Please design the end stop for the spring of a small toy clutch. It goes on the sleeve of a nylon 6 pinion and turns with it. Depths are from the pinion's rear face. The sleeve is 4.2 mm across there and narrows by 0.55° a side to its end at 13.2 mm. The spring has an outside diameter of 5.8 mm and 0.7 mm wire, and must be held at 10.2 mm. It pushes toward the sleeve's thin end with 18 N, and with 20 N each time the clutch slips. A fixed boss faces the sleeve's end at 13.35 mm, so nothing may stand out past it. The stop must never come loose in the toy's life, and the clutch can't be opened again. Grease is present. Yearly quantity 200,000.

The spring pushes the collar down the taper, toward the thin end, so a press fit alone would creep off. It has to be welded. That settles the material: nylon 6, the same as the sleeve, moulded as a ring with a stepped bore.

The ring is 3 mm long and fills the sleeve from 10.2 mm to its end, without standing past it. A plain bore along the 0.55° taper, 0.05 mm under the sleeve's size, would be tight all along, but its weld couldn't be relied on: a shear joint in nylon this small needs about 0.2 mm a side to melt, and that bore would give 0.025 mm.

So the bore has three steps, of which the first two follow the taper: 1.3 mm at the spring's end is 0.05 mm over the sleeve's size as a guide, the next 1.2 mm is 0.4 mm under it for the weld, and the last 0.5 mm is opened to 5.2 mm for the flash. The joint pushes out about π × 3.8 × 0.2 × 1.2 = 2.9 mm³ of melt, and the opening round the sleeve holds 4.5 mm³, so none need stand out past the end.

A flat horn drives the ring flush with the sleeve's end during the ultrasonic weld and holds it against the spring until the melt has set, with a pin in the sleeve to keep its bore open. Both parts are welded dry from the mould, with the sleeve's end free of grease. The joint is π × 3.8 × 1.2 = 14 mm², and 20 N loads it with 1.4 MPa.

The outside is 6.6 mm at the spring's end, which covers the 5.8 mm coil and leaves a 1.3 mm wall. A lead-in of 0.3 mm at the same end helps it onto the sleeve.

The part in FreeCAD (millimetres):

```python
"""Clutch collar. Its axis is Y, and the pinion's rear face lies at Y = -12.2."""

import math
import FreeCAD as App
import Part
from FreeCAD import Vector

WELD_GUIDE, WELD_MELT = 0.025, 0.2  # a side: the guide's gap round the sleeve, and what the shear joint melts
FLASH_D = 5.2  # room for the weld's flash
CASE_FRONT = -15.4
END_PLAY = 0.15
CLUTCH_Y = (CASE_FRONT + END_PLAY, -12.2, -10, -2, 1)  # pinion from, wheel from, wheel to, collar from, collar to
SLEEVE_D = 4.2
SLEEVE_DRAFT = 0.55


def slope(angle):
    return math.tan(math.radians(angle))


def turned(profile):
    """A profile of (radius, y), turned about the Y axis."""
    points = [Vector(r, y, 0) for r, y in profile]
    face = Part.Face(Part.makePolygon(points + points[:1]))
    return face.revolve(Vector(0, 0, 0), Vector(0, 1, 0), 360)


def make_clutch_collar():
    """Holds the spring; it is driven onto the tapered sleeve while ultrasound welds it."""
    start, end = CLUTCH_Y[3:]
    weld, flash = start + 1.3, end - 0.5  # where the guide ends and the joint begins, and where the joint ends
    sleeve = lambda y: SLEEVE_D / 2 - slope(SLEEVE_DRAFT) * (y - CLUTCH_Y[1])
    return turned([(sleeve(start) + WELD_GUIDE + 0.3, start), (3.3, start), (3.25, end), (FLASH_D / 2, end), (FLASH_D / 2, flash),
                   (sleeve(flash) - WELD_MELT, flash), (sleeve(weld) - WELD_MELT, weld), (sleeve(weld) + WELD_GUIDE, weld),
                   (sleeve(start + 0.3) + WELD_GUIDE, start + 0.3)])


result = make_clutch_collar()
Part.show(result)
```
